Connects a flat-faced motor to a model-car wheel, on a small balancing robot.

- Datum: the rotor's face, on the axis; distances run outward.
- Rotor: 28 across, four M2 threads at 12 x 12, and a 4 mm shaft stub standing 2.5 out.
- Wheel: a 12 mm hexagon socket from 11.5 to its floor at 16.5, with a 4 mm bore beyond it. An M3 axle screw comes in through that bore and needs a thread to pull against.
- Torque: 0.09 N m peak, reversing all the time as the robot balances.
- The rotor may be 30 °C warmer than a 30 °C room.
- Two per robot, 800 a year.

The part touches the rotor, so I choose PETG over PLA for the heat. It is printed solid with the rotor face down and the hexagon upright, in 0.15 mm layers.

The shaft stub centres it in a 4.2 mm bore with a wider mouth. The four screw holes must not compete with that fit, so they are a loose 2.6 mm and the screws only clamp. They pass through a flange 23 mm across and 3 mm thick, which leaves about 1.7 mm outside each hole.

From there a plain hexagon, 11.8 mm across flats, runs out to 16.5 mm and fills the wheel's socket to its floor. Its outside is the same all the way, and the screw heads still clear its sides by about 0.3 mm.

The axle screw would soon wear out a plastic thread, so the outer end has a 4 mm hole for a melted-in M3 insert.

The model, in CadQuery:

```python
"""Wheel adapter. From the rotor's face to the rim's 12 hexagon"""

import math

import cadquery as cq

TRACK = 155
SLIP = 0.2
LEAD_IN = 0.4
COARSE_2 = 2.6
INSERT_3 = 4
NOSE_W = 49
HIP_BEARING = (17, 23, 4)
KNEE_FLANGE = (19.5, 0.8)
SHOULDER_H = 0.4
HIP_RINGS_Z = (7.4, 12.4)
LINK_T, KNEE_GAP = 7, KNEE_FLANGE[1] + SHOULDER_H
THIGH_X = HIP_RINGS_Z[1] + HIP_BEARING[2] + SHOULDER_H
SHANK_X = THIGH_X + LINK_T + KNEE_GAP
CUP_H = 7.4
CUP_FLOOR = 2.4
MOTOR_L = 23.5
MOTOR_SHAFT = 4
MOTOR_PILOT = 2.5
ROTOR_HOLES = 12
HEX = 12
HEX_FLOOR = 7
DRIVE_FLANGE_D = 23
DRIVE_FLANGE_T = 3
INNER_X = NOSE_W / 2 + SHANK_X
CUP_X = INNER_X - CUP_H
MOTOR_X = CUP_X + CUP_FLOOR
ROTOR_X = MOTOR_X + MOTOR_L
HEX_X = TRACK / 2 + HEX_FLOOR


def turned(*points):
    """A round piece from its half section, as (diameter, z) corners."""
    return (
        cq.Workplane("XZ")
        .polyline([(d / 2, z) for d, z in points])
        .close()
        .revolve(360, (0, 0, 0), (0, 1, 0))
    )


length = HEX_X - ROTOR_X
flange = (
    cq.Workplane("XY")
    .circle(DRIVE_FLANGE_D / 2)
    .rarray(ROTOR_HOLES, ROTOR_HOLES, 2, 2)
    .circle(COARSE_2 / 2)
    .extrude(DRIVE_FLANGE_T)
)
bore = turned(
    (0, 0),
    (MOTOR_SHAFT + 1, 0),
    (MOTOR_SHAFT + SLIP, LEAD_IN),
    (MOTOR_SHAFT + SLIP, MOTOR_PILOT + 1),
    (INSERT_3, MOTOR_PILOT + 1.5),
    (INSERT_3, length),
    (0, length),
)
adapter = (
    cq.Workplane("XY")
    .polygon(6, (HEX - SLIP) / math.cos(math.pi / 6))
    .extrude(length)
    .faces(">Z")
    .chamfer(LEAD_IN)
    .union(flange)
    .cut(bore)
)

result = adapter
```
